We need something for the drone's two batteries to stand on. Each is 65 mm wide, 200 mm long and 91 mm high and weighs 2.5 kg. They stand side by side, centred 39.5 mm left and right of the middle, and slide in from the front. Their plugs are at the rear, so they must not be able to shift far that way.

Four blocks carry the part from below, with M4 screws 76 mm to each side and 100 mm fore and aft of the middle. Upright plates stand 95 mm to each side. Each battery is held by two straps, 20 mm wide and 1.5 mm thick, which go right round it and this part, 60 mm fore and aft of the middle.

A 3 g landing presses with 147 N. Fifty a year, and keep it light.

Sheet suits a wide, lightly loaded floor: 5052-H32, 2 mm thick, which bends without cracking. It is laser-cut flat and bent twice.

The front edge turns down into a 9 mm lip. That stiffens it and leaves the way in clear for the batteries. The rear edge turns up into a 20 mm stop, which catches a battery that slips in its straps. The inside bend radius is 2 mm.

At 186 mm wide, the tray has 2 mm of air to each upright plate. Eight slots, 25 × 3.5 mm, lie along the batteries' sides, so the straps run straight down. Six windows under the batteries take out weight and leave whole strips at the straps and the four 4.5 mm screw holes.

The model, in FreeCAD:

```python
"""Tray."""

import FreeCAD as App
import Part
from FreeCAD import Vector
import math

CLEAR = {2: 2.4, 2.5: 2.9, 3: 3.4, 4: 4.5, 5: 5.5}  # ISO 273 medium
CAGE_Y = 100
TRAY_T = 2
TRAY_W = 186
TRAY_FRONT = -112
TRAY_BACK = 112
TRAY_LIP = 9
TRAY_STOP = 20
PACK = (65, 200, 91)
PACK_X = 39.5
STRAP_W, STRAP_T, STRAP_Y = 20, 1.5, 60
ISOLATOR_X = 76


def grid(pitch):
    return [(i * pitch[0] / 2, j * pitch[1] / 2) for i in (-1, 1) for j in (-1, 1)]


def line(a, b):
    return Part.LineSegment(a, b).toShape()


def slot(x, y, length, width):
    """Cutter for a slot along Y, through the tray floor."""
    r = width / 2
    h = length / 2 - r
    z = -1
    a, b = Vector(x + r, y - h, z), Vector(x + r, y + h, z)
    c, d = Vector(x - r, y + h, z), Vector(x - r, y - h, z)
    wire = Part.Wire([
        line(a, b),
        Part.Arc(b, Vector(x, y + h + r, z), c).toShape(),
        line(c, d),
        Part.Arc(d, Vector(x, y - h - r, z), a).toShape(),
    ])
    return Part.Face(wire).extrude(Vector(0, 0, TRAY_T + 2))


def window(x, y, width, length, radius):
    """Cutter for a window with rounded corners, through the tray floor."""
    box = Part.makeBox(width, length, TRAY_T + 2, Vector(x - width / 2, y - length / 2, -1))
    corners = [e for e in box.Edges if e.BoundBox.ZLength > TRAY_T]
    return box.makeFillet(radius, corners)


def tray_cutouts():
    holes = [Part.makeCylinder(CLEAR[4] / 2, TRAY_T + 2, Vector(x, y, -1))
             for x, y in grid((2 * ISOLATOR_X, 2 * CAGE_Y))]
    holes += [slot(s * PACK_X + k * (PACK[0] + STRAP_T) / 2, j * STRAP_Y, STRAP_W + 5, 3.5)
              for s in (-1, 1) for k in (-1, 1) for j in (-1, 1)]
    holes += [window(s * PACK_X, 0, 50, 90, 8) for s in (-1, 1)]
    holes += [window(x, y, 50, 24, 8) for x, y in grid((2 * PACK_X, 176))]
    return holes


def point(y, z):
    return Vector(-TRAY_W / 2, y, z)


def bend(centre, radius, start, end):
    """Arc in the section plane, angles in degrees from +Y towards +Z."""
    return Part.Arc(*[
        centre + Vector(0, radius * math.cos(math.radians(a)), radius * math.sin(math.radians(a)))
        for a in (start, (start + end) / 2, end)
    ]).toShape()


# both bends have an inside radius of TRAY_T and an outside radius of 2 * TRAY_T
front = point(TRAY_FRONT + 2 * TRAY_T, -TRAY_T)
back = point(TRAY_BACK - 2 * TRAY_T, 2 * TRAY_T)

section = Part.Wire([
    line(point(TRAY_FRONT, TRAY_T - TRAY_LIP), point(TRAY_FRONT + TRAY_T, TRAY_T - TRAY_LIP)),
    line(point(TRAY_FRONT + TRAY_T, TRAY_T - TRAY_LIP), point(TRAY_FRONT + TRAY_T, front.z)),
    bend(front, TRAY_T, 180, 90),
    line(point(front.y, 0), point(back.y, 0)),
    bend(back, 2 * TRAY_T, 270, 360),
    line(point(TRAY_BACK, back.z), point(TRAY_BACK, TRAY_STOP)),
    line(point(TRAY_BACK, TRAY_STOP), point(TRAY_BACK - TRAY_T, TRAY_STOP)),
    line(point(TRAY_BACK - TRAY_T, TRAY_STOP), point(TRAY_BACK - TRAY_T, back.z)),
    bend(back, TRAY_T, 360, 270),
    line(point(back.y, TRAY_T), point(front.y, TRAY_T)),
    bend(front, 2 * TRAY_T, 90, 180),
    line(point(TRAY_FRONT, front.z), point(TRAY_FRONT, TRAY_T - TRAY_LIP)),
])

tray = Part.Face(section).extrude(Vector(TRAY_W, 0, 0))
tray = tray.cut(tray_cutouts())

result = tray
Part.show(result)
```
